One end of a printer's aluminium beam, 40 mm wide and 20 mm high, needs a support on a plywood board that also carries the belt drives there; two are needed a year. From the middle of the beam's end face at board level (x outward, y toward the operator, z up), the beam's underside is at z 10 with M5 threads at y ±10, z 20; a NEMA 17 motor stands shaft down, face at z 40, axis at x 38, y 22, with a 16 mm pulley, and the board has an 8 mm key hole under each of its four screws; an idler fork 14 mm wide and 17.4 mm high slides along x at y −22, z 20, with an 18 mm idler; belts run in the beam's side slots and beside it at z 17 to 23, and a third belt passes at the same height at y −36.3 to −49.7; and a 5 mm cap closes the outer face at x 60, screwed at y/z −22/34, −22/6 and 22/6. The belt pulls with up to 47 N, the overhung head tips the beam toward the operator with 1 N m, and the motor may reach 72 °C.

A motor at 72 °C rules out PETG, so the bracket is printed in ABS, standing on its sole. Supports are needed only under the hood and in the tunnels.

The beam lies in a saddle 30 mm long with 0.3 mm of play a side, and two M5 screws pull it against a 5 mm end wall. The saddle is 15 mm high, which leaves 2 mm below the belts.

Against tipping, the foot reaches 110 mm toward the operator and 57 mm the other way. Its long toe is hollow between two 11 mm ribs, which saves plastic where height matters more than bulk.

The motor's screws come up from below through 6.4 mm wells and clamp 5 mm of plastic. Beneath the motor, a tunnel leaves 1.7 mm beside the 16 mm pulley. The idler fork runs in grooves above and below it with 0.3 mm of play, so it slides but can't twist. Two ears take the wood screws.

CAD program (CadQuery, mm):

```python
"""Left bracket."""

import math
import cadquery as cq

M3_CLEAR, M4_CLEAR, M5_CLEAR = 3.4, 4.5, 5.5
M3_WELL = 6.4  # room for an M3 head and its key
TAP_PILOT = 2.5
TAP_DEPTH = 5.8
WOOD_HEAD = 8
EAR_T, EAR_W = 5, 16  # lugs that wood screws hold down
PLAY = 0.3  # a side, round what slides in a print
BEAM_W = 40
BEAM_H = 20
BEAM_LIFT = 10  # above the board
CORE_Y = 10
BELT_H = BEAM_LIFT + BEAM_H / 2  # all belts run at the beam's mid height
BELT_W = 6
BELT_PITCH = 2
PULLEY_TEETH = 20
PULLEY_HUB = 7
PULLEY_FACE = 7
PITCH_R = PULLEY_TEETH * BELT_PITCH / (2 * math.pi)
PULLEY_MID = PULLEY_HUB + 1 + PULLEY_FACE / 2
LANE_Y = 22
FORK_W = 14
FORK_H = 17.4
MOTOR_PITCH = 31
PILOT_D = 22
MOTOR_HOLES = [(i * MOTOR_PITCH / 2, j * MOTOR_PITCH / 2) for i in (-1, 1) for j in (-1, 1)]
MOTOR_H, MOTOR_PLATE = 40, 5  # motor's face above the board
HOUSE_L, HOUSE_FRONT, HOUSE_REAR, END_WALL = 60, -35, 45, 5
MOTOR_X = 38
TUNNEL_W, TUNNEL_H = 19.4, 14
HOOD_L, HOOD_REAR, HOOD_ROUND, HOOD_BLEND = 12, 28, 30, 3
TOE_RIB, TOE_POCKET = 11, (-100, -45)  # the toe is hollow between two ribs
FOOT_IN, FOOT_OUT, FOOT_BEVEL, FOOT_TOE, FOOT_HEEL, FOOT_H, SADDLE_H, TOE_H = -30, 20, 2, -110, 57, 21.4, 15, 6
HOUSE_EARS = [(34, HOUSE_FRONT - 9), (34, HOUSE_REAR + 9)]
CAP_SCREWS = [(-22, 34), (-22, 6), (22, 6)]
FRONT = "XZ"  # x outward, y up, z toward -y: on this bracket, what is named front looks away from the operator


def slab(x0, x1, y0, y1, z0, z1):
    return cq.Workplane("XY", origin=((x0 + x1) / 2, (y0 + y1) / 2, (z0 + z1) / 2)).box(
        abs(x1 - x0), abs(y1 - y0), abs(z1 - z0)
    )


def rod(d, z0, z1, at, on="XY"):
    return cq.Workplane(on).workplane(offset=z0).pushPoints(at).circle(d / 2).extrude(z1 - z0)


def raised(points, z0, z1, on="XY"):
    return cq.Workplane(on).workplane(offset=z0).polyline(points).close().extrude(z1 - z0)


def ear(spot, toward):
    x, y = spot
    r = EAR_W / 2
    wall = y + toward * (r + 1)
    return (
        cq.Workplane("XY")
        .moveTo(x - r, wall)
        .lineTo(x - r, y)
        .threePointArc((x, y - toward * r), (x + r, y))
        .lineTo(x + r, wall)
        .close()
        .extrude(EAR_T)
    )


def idler_tunnel(x0, wheel_end, fork_end, y):
    wheel = slab(x0, wheel_end, y - TUNNEL_W / 2, y + TUNNEL_W / 2, BELT_H - TUNNEL_H / 2, BELT_H + TUNNEL_H / 2)
    fork = slab(x0, fork_end, y - FORK_W / 2 - PLAY, y + FORK_W / 2 + PLAY, BELT_H - FORK_H / 2 - PLAY, BELT_H + FORK_H / 2 + PLAY)
    return wheel.union(fork)


BELT_WAY = LANE_Y + PITCH_R + 2.4  # half the width that beam and belts take


def belt_window(x0, x1, side):
    return slab(x0, x1, side * (LANE_Y - PITCH_R - 1), side * (LANE_Y + PITCH_R + 1.4), BELT_H - BELT_W / 2 - 1, BELT_H + BELT_W / 2 + 1)


def beam_hood():
    return (
        slab(-HOOD_L, HOUSE_L, HOUSE_FRONT, HOOD_REAR, BEAM_LIFT + BEAM_H + PLAY, MOTOR_H)
        .edges("|Z and <X and <Y")
        .fillet(HOOD_ROUND)
        .faces(">Z")
        .edges("%CIRCLE")
        .fillet(HOOD_BLEND)
    )


def end_bracket(front):
    """Foot, beam socket, motor seat and idler tunnel. front: 1 where the toe points to -y, -1 where it points to +y, as here."""
    side = BEAM_W / 2 + PLAY
    motor = [(MOTOR_X + x, LANE_Y + y) for x, y in MOTOR_HOLES]
    sole = [(FOOT_TOE, 0), (FOOT_TOE, TOE_H), (-BELT_WAY - 8, FOOT_H), (-BELT_WAY, FOOT_H), (-BELT_WAY, SADDLE_H), (BELT_WAY, SADDLE_H), (FOOT_HEEL, TOE_H), (FOOT_HEEL, 0)]
    bevel = [(FOOT_IN, 2), (FOOT_IN + FOOT_BEVEL, FOOT_H), (FOOT_IN, FOOT_H)]
    saddle = [(-side, BEAM_LIFT), (side, BEAM_LIFT), (side, SADDLE_H - 1), (side + 1, SADDLE_H), (-side - 1, SADDLE_H), (-side, SADDLE_H - 1)]
    x0, x1, (y0, y1) = FOOT_IN + TOE_RIB, FOOT_OUT - TOE_RIB, TOE_POCKET
    pocket = slab(x0, x1, front * y0, front * y1, TOE_H, FOOT_H).edges("|Z").fillet(4)
    bracket = (
        raised([(front * y, z) for y, z in sole], FOOT_IN, FOOT_OUT, "YZ")
        .cut(raised(bevel, FOOT_TOE, -FOOT_TOE, FRONT))
        .cut(raised(saddle, FOOT_IN, 0, "YZ"))
        .cut(pocket)
        .union(slab(0, HOUSE_L, HOUSE_FRONT, 0, 0, BEAM_LIFT + BEAM_H + PLAY))
        .union(slab(0, HOUSE_L, 0, HOUSE_REAR, 0, MOTOR_H))
        .union(beam_hood())
    )
    # NEMA 17 seat; its screws go in from below
    bracket = (
        bracket.copyWorkplane(cq.Workplane("XY", origin=(MOTOR_X, LANE_Y, MOTOR_H)))
        .cskHole(PILOT_D + PLAY, PILOT_D + 1.5, 90, depth=MOTOR_H - BELT_H)
        .cut(rod(M3_CLEAR, 0, MOTOR_H, motor))
        .cut(rod(M3_WELL, 0, MOTOR_H - MOTOR_PLATE, motor))
    )
    # Tunnels, high enough for the key to the pulley's set screws; belt windows and beam screws
    bracket = (
        bracket.cut(slab(END_WALL, HOUSE_L, LANE_Y - TUNNEL_W / 2, LANE_Y + TUNNEL_W / 2, BELT_H - TUNNEL_H / 2, BELT_H + PULLEY_MID - 0.5))
        .cut(slab(END_WALL, HOUSE_L, -LANE_Y, LANE_Y, BELT_H - TUNNEL_H / 2, BELT_H + TUNNEL_H / 2))
        .cut(idler_tunnel(END_WALL, HOUSE_L, HOUSE_L, -LANE_Y))
    )
    for lane in (-1, 1):
        bracket = bracket.cut(belt_window(0, END_WALL, lane))
    bracket = bracket.cut(rod(M5_CLEAR, 0, END_WALL, [(-CORE_Y, BELT_H), (CORE_Y, BELT_H)], "YZ"))
    bracket = bracket.cut(rod(TAP_PILOT, HOUSE_L - TAP_DEPTH - 3, HOUSE_L, CAP_SCREWS, "YZ"))
    for spot, toward in zip(HOUSE_EARS, (1, -1)):
        bracket = bracket.union(ear(spot, toward))
    return (
        bracket.copyWorkplane(cq.Workplane("XY", origin=(0, 0, EAR_T)))
        .pushPoints(HOUSE_EARS)
        .cskHole(M4_CLEAR, WOOD_HEAD, 90)
    )


result = end_bracket(-1)
```
